We need the cover for the centre body of a crop-spraying drone, 500 a year. It keeps spray, rain and sun off the electronics and lets their heat out.

Datum: the body's centre, at the height of the boom axes. Four booms leave at 45° to the nose. Each is 38 mm wide and 30 mm high, with its corners bevelled 5 mm at 45°. The cover stands on a plate whose top is at +18.5 mm. The plate has four ears, 57.6 mm wide, that reach 180.8 mm along the booms. Hollow arcs between them come within 108.8 mm of the centre. A second plate below has its underside at -18.5 mm, and its rim must be covered too.

M3 threads in and under the upper plate lie beside each boom's axis, at 175 mm out and 24.5 mm to each side, and at 124 mm out and 38 mm to each side. The flight controller, 44 x 68 mm, reaches +42 mm in the middle. Sixteen screw heads, 5.5 mm wide, reach +21.5 mm beside the booms, at 111.5 and 160.5 mm out and 24.5 mm to each side. A receiver, 22 x 36 mm, lies on the upper plate 83 mm to the right of the centre and reaches +27.5 mm. Self-adhesive water-repellent membranes, 86 x 48 mm, are available for air openings.

The cover must clear the controller, close round four booms and breathe. ASA stands sunlight. I mould it because bosses, vents and boom notches then come in one piece; a thermoformed sheet would need them added or cut.

The wall is 2.2 mm, but the roof thins to about 1.8 mm on the steep flanks of the swells over the booms. The dome rises to 55 mm, which leaves about 10 mm over the controller, and falls toward the ears. The skirt ends at -27 mm, 8.5 mm below the lower plate.

Sixteen bosses stand on the upper plate, each with a 2 mm seat at the bottom of its well, so the screws clamp plastic directly on metal and don't bend the roof. Boom notches have 0.5 mm of clearance. Their sides lean 3°, because mould faces shut against each other there. The cover goes on from above, so each notch stays open under its boom, and alone would leave about 42 mm of the lower plate's rim bare there, which the brief doesn't allow. So I cover the rim at each ear with self-adhesive EPDM foam tape, 2 mm thick, 20 mm wide and 42 mm long. It is folded over the rim before the booms go in, with 9 mm on each face of the plate; the boom then squeezes it by a quarter, and it fills the 1.5 mm slit between plate and boom. The model still lacks this tape.

The walls lean 1° for release. Roof and walls meet in a 3 mm radius. The vents are 2.6 mm slots in the front and rear walls, formed by a side core at each end, and small enough in area for one membrane to cover each field.

The part in CadQuery (millimetres):

```python
"""Canopy. Its origin lies on the booms' plane."""

import math
import cadquery as cq

BOOM_ANGLES = (45, 135, 225, 315)
SHUT_OFF = 3  # lean of the faces on which a mould's cavity shuts on its core
M3_CLEAR = 3.4
BOOM_W = 38
BOOM_H = 30
CLAMP_PITCH = 49
CLAMP_H = 16.5
PLATE_T = 2
PLATE_TOP = CLAMP_H + PLATE_T
EAR_R, EAR_HALF, WAIST, CANOPY_WALL, CANOPY_EDGE = 184, 32, 112, 2.2, 3
CANOPY_COVE = 1.2  # inside, between roof and walls
SKIRT_Z, EAR_Z, RIM_Z, CROWN_Z = -27, 22.5, 30, 55
RIDGE_HALF, RIDGE_H = 17, (4, 13)  # the swell over each boom: at the ear's end, at the dome's foot
EAR_SCREWS = [(175, s * CLAMP_PITCH / 2) for s in (-1, 1)]
RIM_SCREWS = [(124, s * 38) for s in (-1, 1)]
SEAT_T, SEAT_D, BOSS_D = 2, 6.6, 10.4
VENT_ROWS, VENT_H, VENT_W, VENT_PITCH, LOUVRE_X, LOUVRE_L = (16, -11), 15, 2.6, 4.8, 29.5, 19


def on_booms(points, angles=BOOM_ANGLES):
    """Points given along and across a boom, on each of the booms."""
    turns = [(math.cos(math.radians(a)), math.sin(math.radians(a))) for a in angles]
    return [(u * c - v * s, u * s + v * c) for c, s in turns for u, v in points]


def body_plan(inset, z=0.0):
    """Four ears, joined by hollow arcs."""
    corners = on_booms([(EAR_R - inset, inset - EAR_HALF), (EAR_R - inset, EAR_HALF - inset)])
    waists = on_booms([(WAIST - inset, 0)], [a + 45 for a in BOOM_ANGLES])
    plan = cq.Workplane("XY", origin=(0, 0, z)).moveTo(*corners[0])
    for k in range(4):
        plan = plan.lineTo(*corners[2 * k + 1]).threePointArc(waists[k], corners[(2 * k + 2) % 8])
    return plan.close()


def crown_height(u, v):
    """The canopy's top: a rim that falls toward the ears, a square-shouldered dome, and a swell over each boom."""
    ease = lambda t: (c := min(max(t, 0), 1)) * c * (3 - 2 * c)
    x, y = abs(u - v) / math.sqrt(2), abs(u + v) / math.sqrt(2)
    along, across = max(abs(u), abs(v)), min(abs(u), abs(v))
    rim = EAR_Z + (RIM_Z - EAR_Z) * ease((EAR_R + 8 - math.hypot(u, v)) / (EAR_R - WAIST + 8))
    dome = (CROWN_Z - RIM_Z) * max(1 - (x ** 2.8 + y ** 2.8) / (WAIST + 4) ** 2.8, 0) ** 1.6
    swell = RIDGE_H[0] + (RIDGE_H[1] - RIDGE_H[0]) * (EAR_R - along) / (EAR_R - WAIST)
    ridge = swell * math.exp(-(across / RIDGE_HALF) ** 3) * ease((along - 40) / 60)
    return rim + (dome ** 3 + ridge ** 3) ** (1 / 3)


def above_crown(wall):
    """The space over the canopy's top, or over the room under it."""
    steps = range(-EAR_R - 8, EAR_R + 9, 12)
    sections = []
    for u in steps:
        line = [cq.Vector(u, v, crown_height(u, v) - wall * 1.05) for v in steps]
        corners = [line[-1], cq.Vector(u, steps[-1], 100), cq.Vector(u, steps[0], 100), line[0]]
        edges = [cq.Edge.makeSpline(line, parameters=[float(v) for v in steps])]
        edges += [cq.Edge.makeLine(a, b) for a, b in zip(corners, corners[1:])]
        sections.append(cq.Wire.assembleEdges(edges))
    return cq.Workplane(obj=cq.Solid.makeLoft(sections)).rotate((0, 0, 0), (0, 0, 1), 45)


def canopy_form(wall):
    """The canopy as a solid; with a wall, the room under it."""
    floor = SKIRT_Z - bool(wall)
    return (
        body_plan(wall - 1, floor)
        .extrude(CROWN_Z + 5 - floor, taper=1)
        .edges()
        .filter(lambda e: e.BoundingBox().zlen > 20)
        .fillet(CANOPY_EDGE + 0.5 - wall)
        .cut(above_crown(wall))
        .edges()
        .filter(lambda e: min(v.Z for v in e.Vertices()) > 0)
        .fillet(CANOPY_COVE if wall else CANOPY_EDGE)
    )


def vent_slots(side):
    """The slots of the front (+1) or rear (-1) wall, as the side core that forms them."""
    rise = VENT_H / 2 - VENT_W
    return (
        cq.Workplane("XZ", origin=(0, side * (WAIST - 6), 0))
        .pushPoints([(k * VENT_PITCH, z) for z in VENT_ROWS for k in (-1, 0, 1)])
        .slot2D(VENT_H, VENT_W, 90)
        .pushPoints([(x, z + h) for z in VENT_ROWS for x in (-LOUVRE_X, LOUVRE_X) for h in (-rise, rise)])
        .slot2D(LOUVRE_L, VENT_W)
        .extrude(-side * 20)
    )


def boom_notches():
    """Open underneath, since the canopy goes on from above; foam tape covers the lower plate's rim there."""
    half, top = BOOM_W / 2 + 0.5, BOOM_H / 2 + 0.5
    shoulder, floor = top - 4, SKIRT_Z - 1
    mouth = half + (shoulder - floor) * math.tan(math.radians(SHUT_OFF))
    notch = [(mouth, floor), (half, shoulder), (half - 4, top), (4 - half, top), (-half, shoulder), (-mouth, floor)]
    cutter = cq.Workplane("YZ", origin=(EAR_R, 0, 0)).polyline(notch).close().extrude(4, both=True).val()
    return cq.Workplane().newObject(
        [cutter.rotate(cq.Vector(0, 0, 0), cq.Vector(0, 0, 1), angle) for angle in BOOM_ANGLES]
    )


def canopy_bosses():
    """They stand on the upper plate, and end in the roof."""
    bosses = []
    for u, v in EAR_SCREWS + RIM_SCREWS:
        height = crown_height(u, v) - CANOPY_WALL - PLATE_TOP + 1.2
        for x, y in on_booms([(u, v)]):
            bosses.append(cq.Solid.makeCone(BOSS_D / 2 - 0.2, BOSS_D / 2, height, cq.Vector(x, y, PLATE_TOP)))
    return cq.Workplane().newObject(bosses)


def screw_wells():
    well = (
        cq.Workplane("XZ")
        .polyline([
            (0, 0),
            (M3_CLEAR / 2, 0),
            (M3_CLEAR / 2, SEAT_T),
            (SEAT_D / 2, SEAT_T),
            (SEAT_D / 2 + 0.4, SEAT_T + 20),
            (0, SEAT_T + 20),
        ])
        .close()
        .revolve(360, (0, 0, 0), (0, 1, 0))
        .val()
    )
    return (
        cq.Workplane("XY", origin=(0, 0, PLATE_TOP))
        .pushPoints(on_booms(EAR_SCREWS + RIM_SCREWS))
        .eachpoint(lambda loc: well.moved(loc), True)
    )


canopy = (
    canopy_form(0)
    .cut(canopy_form(CANOPY_WALL))
    .union(canopy_bosses())
    .cut(screw_wells())
    .cut(boom_notches())
    .cut(vent_slots(-1))
    .cut(vent_slots(1))
)

result = canopy
```
